A toy quadcopter holds its height with a pressure sensor on its circuit board. Light and the propellers' wash disturb the reading, so a lid of open-cell foam covers the sensor. This part carries the lid. Datum: sensor centre on the board's surface.
- Sensor: 2 x 2.5 mm, 0.95 mm high, with its port on top.
- The lid is a plain foam disc, 9.6 mm across and 2 mm thick, without adhesive of its own.
- Nothing may touch the sensor, and no adhesive may lie over its port.
- The nearest neighbour, a rubber grommet, begins 5.2 mm from the centre.
- The board vibrates with the motors.
- 50,000 a year, placed by hand.

The ring has to stick to the board below and to the lid above, so I cut it from foam tape with adhesive on both faces. That needs no glue and no clips, and one stroke of a die makes the window and the outline together.

The sensor measures 3.2 mm across its corners. A round window of 4.6 mm clears it by 0.7 mm and can be placed at any angle. A ring placed by hand may land some 0.4 mm off: a window of 3.6 mm would leave only 0.2 mm, and the foam could touch the sensor's corners. The tape is 1.5 mm thick, which holds the lid 0.55 mm above the port. Air reaches it through the lid, and the adhesive stays outside the window.

The outside is 9.6 mm, the same as the lid, so their edges line up by eye. It leaves 0.4 mm to the grommet and gives a sticky band 2.5 mm wide, ample for a foam disc on a shaking board.

CAD program (CadQuery, mm):

```python
"""Barometer ring. Foam tape, sticky on both faces, round the sensor and higher than it."""

import cadquery as cq

FOAM_D = 9.6
BARO_WINDOW, BARO_RING_T = 4.6, 1.5  # room round and over the sensor, which is 2 x 2.5 x 0.95, for a ring placed by hand

ring = cq.Workplane("XY").circle(FOAM_D / 2).circle(BARO_WINDOW / 2).extrude(BARO_RING_T)

result = ring
```
